This piece closes a micro servo from below, over its circuit board. Datum: middle of the base, z up.

It meets the middle case at z 5.5 on a 24 × 12 mm outline; its three lips, 0.4 mm wide and 0.6 mm deep, lie just outside y ±5 (12 mm long, middle at x -2.5) and x 11 (5 mm long). The board, 18 × 9.5 mm, is centred with its underside at z 2.6, and solder tags reach z 1.9. The motor, a 10 mm can at x 5.3, ends at z 3.4 on the board; should its glue fail, it must not drop out of its 0.6 mm pilot.

Four 1.2 mm screws at x ±10.7, y ±4.7 enter from below; their heads, 2 × 0.78 mm, mustn't protrude. A flat lead, 3.6 × 1.2 mm, leaves at the -x end under a rubber grommet 4.6 mm wide. 60,000 a year.

A shallow tray in PA6-GF30, injection moulded, does all of this without a second operation. Floor and walls are 1 mm, so the tags clear the floor by 0.9 mm.

Six ledges rise from the floor to z 2.5, 0.1 mm under the board's edges. Two of them stand beside the motor's axis, so through the board they stop the motor long before it leaves its pilot. The long walls are scalloped where the round can comes down between them.

Rebates take the middle case's lips with 0.1 mm of play a side. The screw heads sit in corner recesses 0.9 mm deep, which hides them by 0.12 mm. A moulded depth varies by about 0.05 mm either way, which leaves 0.07 mm at the shallowest; recesses 0.8 mm deep would hide the heads by only 0.02 mm, and some would protrude.

The lead's notch is 4.6 mm wide and open at the top, so lead and grommet drop in. It is cut right down through the floor at the end wall. The gate sits in a 0.3 mm dimple, so its pip stays clear of the base.

CAD program (build123d, mm):

```python
"""Bottom cover."""

import math
from build123d import *

CASE_L = 24
CASE_W = 12
CORNER_R, EDGE_R, SEAM_BREAK = 0.8, 0.4, 0.1
LOWER_SEAM = 5.5
COLLAR_DRAFT = 12
DIMPLE_D, DIMPLE_DEPTH, GATE_PIP_D, GATE_PIP_Z = 2.3, 0.3, 0.8, 0.15
WALL = 1
DRAFT = 0.5
INSIDE_R = 0.3
MOULD_PLAY = 0.1
END_ROOM = 0.2
SCREW_PITCH_X, SCREW_PITCH_Y = 21.4, 9.4
RECESS_R = 1.1
RECESS_DEPTH = 0.9  # hides the 0.78 mm screw heads even where the moulding comes out 0.05 mm shallow
SCREW_CLEAR_D = 1.4
BOSS_R = 1.45
LIP_W, LIP_H, LIP_L, LIP_X, END_LIP_L = 0.4, 0.6, 12, -2.5, 5
NOTCH_W = 4.6
NOTCH_DEPTH = 1.8
MOTOR_PINION, FIRST_PINION = (0.2, 9, 0.4, 0.9, 0), (0.2, 11, 0.4, 0.9, 0)
WHEEL = (0.2, 47, -0.4, 1, 0.04)
OUTPUT_X = -6.1
PIN_X = OUTPUT_X + WHEEL[0] * (WHEEL[1] + FIRST_PINION[1]) / 2
MOTOR_X = PIN_X + WHEEL[0] * (WHEEL[1] + MOTOR_PINION[1]) / 2
DECK_UNDER = 15.2
MOTOR_D = 10
MOTOR_FLATS = 8
MOTOR_L = 11.8
RIB_W = 0.8
BOARD_T = 0.8
BOARD_Z = DECK_UNDER - MOTOR_L - BOARD_T  # the board lies against the motor's end cap
LEDGE_XS, LEDGE_REACH = (-6.5, -1.5, MOTOR_X), 0.6
SCREW_PLACES = [(sx * SCREW_PITCH_X / 2, sy * SCREW_PITCH_Y / 2) for sx in (-1, 1) for sy in (-1, 1)]
ON_BASE = (Align.CENTER, Align.CENTER, Align.MIN)


def level(z):
    return Plane.XY.offset(z)


def edges_at(shape, z):
    """The edges that lie flat at that height."""
    return ShapeList(e for e in shape.edges() if all(abs(e.position_at(t).Z - z) < 1e-4 for t in (0, 0.5, 1)))


def drafted(outline, start, end, angle=DRAFT):
    """The outline at height start, carried to height end with its sides leaning in."""
    prisms = []
    for face in outline.faces():
        with BuildPart() as prism:
            extrude(level(start) * face, abs(end - start), dir=(0, 0, end - start))
            draft([f for f in prism.faces() if abs(f.normal_at().Z) < 0.5], Plane(origin=(0, 0, start), z_dir=(0, 0, end - start)), angle)
        prisms.append(prism.solid())
    return Part(prisms)


def rectangles(length, width, *places, radius=0.0):
    with BuildSketch() as sketch:
        with Locations(*places):
            RectangleRounded(length, width, radius) if radius else Rectangle(length, width)
    return sketch.sketch


def circles(diameter, *places):
    with BuildSketch() as sketch:
        with Locations(*places):
            Circle(diameter / 2)
    return sketch.sketch


def flatted(diameter, across, x=0.0):
    """A circle with two flats, which face along X."""
    with BuildSketch() as sketch:
        with Locations((x, 0)):
            Circle(diameter / 2)
            Rectangle(across, 2 * diameter, mode=Mode.INTERSECT)
    return sketch.sketch


def case_outline():
    return rectangles(CASE_L, CASE_W, (0, 0), radius=CORNER_R)


def corner_patches(radius):
    """The four corners of the case, each rounded about its screw."""
    return rectangles(4 * radius, 4 * radius, *[(x + math.copysign(radius, x), y + math.copysign(radius, y)) for x, y in SCREW_PLACES], radius=radius)


def room_outline(inset=0.0):
    """The inside of the case, between its walls and screw bosses."""
    with BuildSketch() as outline:
        Rectangle(CASE_L - 2 * (WALL + inset), CASE_W - 2 * (WALL + inset))
        add(corner_patches(BOSS_R + inset), mode=Mode.SUBTRACT)
    return outline.sketch


def room(start, end, angle=DRAFT):
    """The room that a core forms from a seam to a floor or ceiling, rounded there."""
    with BuildPart() as core:
        add(drafted(room_outline(), start, end, angle))
        fillet(edges_at(core, end), INSIDE_R)
    return core.part


def lip_outline(play=0.0):
    """Two long lips and one at the far end, on the inner half of the wall."""
    inner_x, inner_y, width = CASE_L / 2 - WALL + LIP_W / 2, CASE_W / 2 - WALL + LIP_W / 2, LIP_W + 2 * play
    with BuildSketch() as outline:
        add(rectangles(LIP_L + 2 * play, width, (LIP_X, -inner_y), (LIP_X, inner_y)))
        add(rectangles(width, END_LIP_L + 2 * play, (inner_x, 0)))
    return outline.sketch


def motor_room_outline():
    return flatted(MOTOR_D + 2 * MOULD_PLAY, MOTOR_FLATS, MOTOR_X)


def notch_outline():
    return rectangles(2 * NOTCH_DEPTH, NOTCH_W, (-CASE_L / 2, 0))


def bottom_cover_room():
    """Room for the board, with rebates for the lips and scallops for the motor"""
    with BuildPart() as core:
        add(room(LOWER_SEAM, WALL))
        add(drafted(lip_outline(MOULD_PLAY), LOWER_SEAM, LOWER_SEAM - LIP_H - END_ROOM))
        add(drafted(motor_room_outline(), DECK_UNDER - MOTOR_L - END_ROOM, LOWER_SEAM, -DRAFT))
    return core.part


with BuildPart() as cover:
    add(drafted(case_outline(), LOWER_SEAM, 0))
    fillet(edges_at(cover, 0), EDGE_R)
    chamfer(edges_at(cover, LOWER_SEAM), SEAM_BREAK)
    add(drafted(corner_patches(RECESS_R), RECESS_DEPTH, 0, -4 * DRAFT), mode=Mode.SUBTRACT)
    # The gate's pip lies in a dimple
    Cone(DIMPLE_D / 2, DIMPLE_D / 2 - DIMPLE_DEPTH, DIMPLE_DEPTH, align=ON_BASE, mode=Mode.SUBTRACT)
    add(drafted(circles(GATE_PIP_D, (0, 0)), DIMPLE_DEPTH, GATE_PIP_Z, COLLAR_DRAFT))
    add(bottom_cover_room(), mode=Mode.SUBTRACT)
    # Six ledges close under the board; through it, the last two keep the motor in its pilot
    add(drafted(rectangles(RIB_W, 2 * LEDGE_REACH, *[(x, s * (CASE_W / 2 - WALL)) for x in LEDGE_XS for s in (-1, 1)]), WALL, BOARD_Z - MOULD_PLAY))
    # Notch for the lead, through the end wall and into the floor
    add(drafted(notch_outline(), LOWER_SEAM, 0, -DRAFT), mode=Mode.SUBTRACT)
    extrude(circles(SCREW_CLEAR_D, *SCREW_PLACES), LOWER_SEAM, mode=Mode.SUBTRACT)

result = cover.part
```
